A magnet lift in a window robot pushes toward the glass with up to 200 N, and this part takes that push to two brackets, whose wheels bear at x ±80.5, so that the plastic floor does not bend. Measured from the unit's centre and the glass, the push arrives through a 10 mm washer at height 6.2, with a 5 mm spigot below it; the floor lies at 5. The brackets' 2.9 mm screws stand at (±55.2, ±18.8), between bosses that end at 13 and lugs that start at 14.2. Each bracket also presses down with two heels, 63 N each, at x 35, y ±12.5 to ±17.5, height 14.45. Its round body, about the axle at height 22, reaches in to x 52 and down to 6.45, and its motor in to x 29 and down to 9.8; from x 59.3 outward the body comes down to 6. A 16 mm nut comes down to 8.7 in the middle, and a steel plate passes at 14.6, as far out as x ±25. Tubes 54 mm across stand at (±38.5, ±46). Indoors, dry, beside strong magnets; 20,000 a year.

Each wheel pushes up with 100 N at x 80.5, so the middle sees 8.05 N m. A flat strip 1.2 mm thick cannot take that. I stamp a channel from 1.2 mm stainless 304, 28 mm wide, with walls up to 13.6, which stays 1 mm under the passing plate. Less the spigot's hole and the rounding of the bends, its section has about 275 mm⁴, and the wall's edge sees about 182 N/mm². Annealed 304 yields near 210, so the walls should not get lower. This grade is also barely magnetic.

At both ends the walls fold outward into tabs that fill the gap between bosses and lugs. Notches 2.4 mm wide beside the tabs let them bend without tearing the wall. Between x 31 and 35 the walls rise into horns with ramped sides, which meet the heels. A 5.2 mm hole takes the spigot.

CAD program (FreeCAD, mm):

```python
"""Bridge."""

import math
import FreeCAD as App
import Part
from FreeCAD import Vector

WALL = 2
DRAFT = 0.6
CLEAR_D = 3.2
UNDER_Z = 3
FLOOR_Z = UNDER_Z + WALL
CUP_PARTING = 59.3
LUG_AT = (55.2, 18.8)
LUG_Y = 22
HORN_X = (31, 35)
HORN_RAMP = 2
BRIDGE_T, BRIDGE_X, BRIDGE_Y, BRIDGE_TAB_Z, BRIDGE_EDGE_Z = 1.2, 59, 14, 13, 13.6
RELIEF_W, RELIEF_Z = 2.4, 11  # notches beside the bridge's tabs
LUG_Z = BRIDGE_TAB_Z + BRIDGE_T
HORN_Z = LUG_Z + (CUP_PARTING - HORN_X[1]) * math.tan(math.radians(DRAFT))
FOOT_D = 5


def quad(x, y):
    return [(x, y), (-x, y), (-x, -y), (x, -y)]


def rounded_face(points, radii):
    """Face of a right-angled outline, each corner rounded by its radius."""
    corners = []
    for i, (p, r) in enumerate(zip(points, radii)):
        a = (points[i - 1] - p).normalize()
        b = (points[(i + 1) % len(points)] - p).normalize()
        middle = p + (a + b) * (r * (1 - math.sqrt(0.5)))
        corners.append((p + a * r, middle, p + b * r))
    edges = []
    for i, (start, middle, end) in enumerate(corners):
        if radii[i]:
            edges.append(Part.Arc(start, middle, end).toShape())
        edges.append(Part.LineSegment(end, corners[(i + 1) % len(corners)][0]).toShape())
    return Part.Face(Part.Wire(edges))


def holes(points, d, z0, z1):
    return [Part.makeCylinder(d / 2, z1 - z0, Vector(x, y, z0)) for x, y in points]


def make_bridge():
    t = BRIDGE_T
    right = [(BRIDGE_Y, FLOOR_Z), (BRIDGE_Y, BRIDGE_TAB_Z), (LUG_Y + 0.5, BRIDGE_TAB_Z), (LUG_Y + 0.5, LUG_Z), (BRIDGE_Y - t, LUG_Z), (BRIDGE_Y - t, FLOOR_Z + t)]
    radii = [2 * t, t, 0, 0, 2 * t, t]
    outline = right + [(-y, z) for y, z in right[::-1]]
    section = rounded_face([Vector(-BRIDGE_X, y, z) for y, z in outline], radii + radii[::-1])
    bridge = section.extrude(Vector(2 * BRIDGE_X, 0, 0))

    inner = 2 * LUG_AT[0] - BRIDGE_X
    bridge = bridge.cut(Part.makeBox(2 * inner, 3 * LUG_Y, LUG_Z - RELIEF_Z + 1, Vector(-inner, -1.5 * LUG_Y, RELIEF_Z)))

    upper = []
    for y in (BRIDGE_Y - t, -BRIDGE_Y):
        # the walls run on up between the tabs
        half = inner - RELIEF_W
        upper.append(Part.makeBox(2 * half, t, BRIDGE_EDGE_Z - RELIEF_Z, Vector(-half, y, RELIEF_Z)))
        for side in (1, -1):
            horn = [(HORN_X[0] - HORN_RAMP, BRIDGE_EDGE_Z), (HORN_X[1] + HORN_RAMP, BRIDGE_EDGE_Z), (HORN_X[1], HORN_Z), (HORN_X[0], HORN_Z)]
            wire = Part.makePolygon([Vector(side * x, y, z) for x, z in horn + horn[:1]])
            upper.append(Part.Face(wire).extrude(Vector(0, t, 0)))
    bridge = bridge.multiFuse(upper).removeSplitter()

    corners = [e for e in bridge.Edges if abs(e.CenterOfMass.y) > LUG_Y and e.BoundBox.ZLength > t / 2]
    bridge = bridge.makeFillet(2, corners)

    bridge = bridge.cut(holes(quad(*LUG_AT), CLEAR_D, BRIDGE_TAB_Z - 1, LUG_Z + 1))
    return bridge.cut(holes([(0, 0)], FOOT_D + 0.2, FLOOR_Z - 1, FLOOR_Z + t + 1))


result = make_bridge()
Part.show(result)
```
